Your part hangs a small solar panel on a servo's horn. Take the servo's axis and the horn's outer face as datum.

- The horn's hub is 7.2 mm across. An M2 screw on the axis goes through your part into the servo's shaft, under a 5 mm washer.
- The horn's arm points away from the panel and ends 18 mm from the axis. A fork that grips the arm is glued to the same side of your part and reaches 21 mm.
- On the other side of the axis, the panel's wooden frame begins at 3 mm and the panel's back lies at 5 mm. The frame has an opening for you, 10.3 x 2 mm.
- Two braces are glued to your outer face, 4 mm either side of the axis.

A 5 N push acts 57 mm out from the horn's face. The screw is tightened to 0.03 N m. Indoor use; 20 a year.

The part is a flat strip that runs from the panel's back, 5 mm on one side of the axis, to the fork's end, 21 mm on the other: 26 mm long. It is 10 mm wide and 2 mm thick, which fits the frame's opening. Its end goes right through the frame, with 0.4 mm chamfers to start it.

Maple glues to the frame, fork and braces, and bears the screw's light torque under the washer. Laser cutting gives the outline and the 2.2 mm screw hole in one step.

The push brings 5 x 57 = 285 N mm. With the panel facing up, this bends the strip. At the hole the strip alone has (10 - 2.2) x 2²/6 = 5.2 mm³, so about 55 MPa. That is too much to leave to a thin piece of wood, so the braces must share it. The screw clamps the strip to the hub, since glue hardly holds on a plastic horn.

The model, in build123d:

```python
"""Horn cleat. The origin lies on the axis, and +x runs along the horn's arm."""

from build123d import *

HORN_SCREW_D = 2
HORN_SCREW_HOLE = HORN_SCREW_D + 0.2
STICK_W = 10
STICK_T = 2
FRAME_Z = 3  # the back of the frame, in front of the axis
CLEAT_DEPTH = 21
TENON_CHAMFER = 0.4
PANEL_Z = FRAME_Z + STICK_T

with BuildPart() as cleat:
    with BuildSketch() as outline:
        with Locations((-PANEL_Z, 0)):
            Rectangle(PANEL_Z + CLEAT_DEPTH, STICK_W, align=(Align.MIN, Align.CENTER))
        chamfer(outline.vertices().group_by(Axis.X)[0], TENON_CHAMFER)
        Circle(HORN_SCREW_HOLE / 2, mode=Mode.SUBTRACT)  # the centre screw clamps the cleat to the horn's hub
    extrude(amount=STICK_T)

result = cleat.part
```
